A guide for the mouth of a telescopic lifting column; 200 a year.
- Datum: column axis and the outer tube's upper end. X points forward.
- Outer tube: raw welded steel, 100 mm square, 3 mm wall, 6 mm outside corners. The weld bead runs down the inside of the rear wall.
- Inner tube: polished stainless, 80 mm square, 5 mm corners. It slides 150 mm at 6 mm/s.
- Load: the inner tube presses forward with about 1,900 N.
- A separate adjusting pad, 60 mm wide and 27.8 mm high, lies against the left side wall, looking forward, just below the mouth. It pushes the inner tube towards the opposite side.
- The front and rear walls have M3 threads at 20 mm each side of centre, 14 mm below the mouth. Screws reach 5 mm inside the wall.
- Both tubes vary within mill tolerance.
- The raw tube end must not be exposed to hands, and the inner tube should come out wiped.

Raw tubes can't fit a close ring on four sides, so this one bears on two: the front, which takes the load, and the side opposite the adjusting pad. There it has 0.05 mm to each tube. On the other two sides it leaves 1.5 mm to the outer tube and 1 mm to the inner one. A shallow hollow at the rear, 1.2 mm deep, clears the weld bead.

Acetal slides dry on polished stainless. The front face is about 70 × 34 mm, so 1,900 N gives 0.8 MPa.

The ring reaches 28 mm into the tube, with a 60.4 mm window for the pad. Above it a 6 mm rim, as large as the outer tube, covers the sawn end and wipes the two faces of the column that it bears on; the other two stay 1 mm clear and aren't wiped. That misses the brief: along those two sides and round their corners the rim must get a groove, 3 mm high and 3 mm deep, with a felt strip that stands 2 mm out of it. Four 3.2 mm holes take the screw tips as pins.

At 200 a year I mill it from plate, rim down, and need no mould.

CAD program (CadQuery, mm):

```python
"""Column bush. The origin lies on the column's axis at the ring's lower end, 28 below the outer tube's upper end; z points up, -y forward and +x to the adjusting pad."""

import cadquery as cq


class Tube:
    def __init__(self, w, h, wall, r):
        self.w, self.h, self.wall, self.r = w, h, wall, r


PLAY = 0.2  # on each side, where cut pieces go together
LOWER, COLUMN = Tube(100, 100, 3, 6), Tube(80, 80, 3, 5)
GUIDE_L, RIM, RUN, SEAT = 28, 6, 0.05, 0.05  # bushes and sliders: length, rim, running and seating play on the faces that bear
SLACK, SEAM_RELIEF = (1.5, 1), (1.2, 40)  # from their other faces to the outer and inner tube; depth and radius of the way for the weld bead
GIB_W = 60


def guide_sections(outer, inner, loaded):
    """Outside and inside of a ring between two tubes. It bears on its -x side and on the side in y that takes the load, whose sign is loaded;
    the other two leave room for the tubes' tolerance. The outer tube's weld bead lies toward +y."""

    def box(x, y, bears, free, r):
        left, right = -x - bears, x + free
        near, far = loaded * (y + bears), -loaded * (y + free)
        points = [(left, near), (right, near), (right, far), (left, far), (left, near)]
        return cq.Sketch().polygon(points).vertices().fillet(r).reset()

    depth, radius = SEAM_RELIEF
    top = outer.h / 2 - outer.wall - (SEAT if loaded > 0 else SLACK[0])
    outside = (
        box(outer.w / 2 - outer.wall, outer.h / 2 - outer.wall, -SEAT, -SLACK[0], outer.r)
        .push([(0, top + radius - depth)])
        .circle(radius, mode="s")
        .reset()
    )
    return outside, box(inner.w / 2, inner.h / 2, RUN, SLACK[1], inner.r)


outer = LOWER
inner = COLUMN

outside, inside = guide_sections(outer, inner, -1)
rim = (
    cq.Workplane("XY", origin=(0, 0, GUIDE_L))
    .rect(outer.w, outer.h)
    .extrude(RIM)
    .edges("|Z")
    .fillet(outer.r)
)
opening = cq.Workplane("XY").placeSketch(inside).extrude(GUIDE_L + RIM)
gib_window = cq.Workplane("XY").center(outer.w / 4, 0).rect(outer.w / 2, GIB_W + 2 * PLAY).extrude(GUIDE_L)
screw_holes = (
    cq.Workplane("XZ")
    .pushPoints([(-20, GUIDE_L / 2), (20, GUIDE_L / 2)])
    .circle(3.2 / 2)
    .extrude(outer.h / 2, both=True)
)

result = (
    cq.Workplane("XY")
    .placeSketch(outside)
    .extrude(GUIDE_L)
    .union(rim)
    .cut(opening)
    .cut(gib_window)
    .cut(screw_holes)
)
```
